Each of a chip's 128 pads is touched by its own contact in a probe card, which must press with 0.05 to 0.2 N at 0.1 mm stroke, break the pad's oxide and carry 0.5 A at 15 to 85 °C. Measured from the flat land that its other end bears on, it passes a 0.12 hole in a first plate from 0.15 to 0.55, a film slot 0.15 wide at 1.95, reaching from 0.7 to 2.1 aside, and a 0.12 hole in a second plate, 2 aside, from 6.05 to 6.70, beyond which it stands at least 0.4 before the stroke. Neighbours are 0.4 away across the slot; with the first plate off, any one must lift out singly, yet none may drop through the second, and 12 800 are needed a year.

A straight 0.1 wire over the 5.5 between the plates needs at least π² × 128 000 × 4.9e-6 / 5.5² = 0.2 N before it buckles, which already uses up the limit. So the wire is bent beforehand: a bow of radius 7.2 through 42° makes up nearly all of the 2 offset and flexes from the first touch. I estimate 0.11 N at full stroke, still to be tested.

Beryllium copper wire is springy and conducts well. All bends lie in one plane, so neighbours 0.4 apart flex side by side.

The end is a cone with a flat 0.02 across, which presses with 0.11 / (π × 0.01²) = 350 MPa to break the oxide. Just above the straight tip, a joggle shifts the wire 0.056 sideways. The hole gives it only 0.02 of play, so the needle can't drop through. At 7.17 long, it stands 0.47 beyond the second plate, and 0.37 at full stroke.

The model, in build123d:

```python
"""Needle."""

from math import acos, cos, degrees, radians, sin
from build123d import *

NEEDLE_D, NEEDLE_HEAD, KNEE_R, BOW_R, NEEDLE_TIP, OFFSET = 0.1, 0.83, 0.3, 7.2, 1.05, 2
POINT_D = 0.02  # it presses with 350 MPa, which breaks a pad's oxide
POINT_L = (NEEDLE_D - POINT_D) / 2
JOGGLE = 25
BOW_ANGLE = degrees(acos(1 - (OFFSET - 2 * KNEE_R * (1 - cos(radians(JOGGLE)))) / (BOW_R + KNEE_R)))
NEEDLE_BENDS = [(KNEE_R, BOW_ANGLE), (BOW_R, -BOW_ANGLE), (KNEE_R, JOGGLE), (KNEE_R, -JOGGLE)]
NEEDLE_L = NEEDLE_HEAD + sum(r * sin(radians(abs(a))) for r, a in NEEDLE_BENDS) + NEEDLE_TIP

with BuildPart() as needle:
    with BuildLine():
        run = Line((0, 0), (NEEDLE_HEAD, 0))
        for radius, angle in NEEDLE_BENDS:
            run = JernArc(run @ 1, run % 1, radius, angle)
        Line(run @ 1, (NEEDLE_L, OFFSET))
    with BuildSketch(Plane.YZ):
        Circle(NEEDLE_D / 2)
    sweep()
    chamfer(needle.faces().filter_by(GeomType.PLANE).edges(), POINT_L)

result = needle.part
```
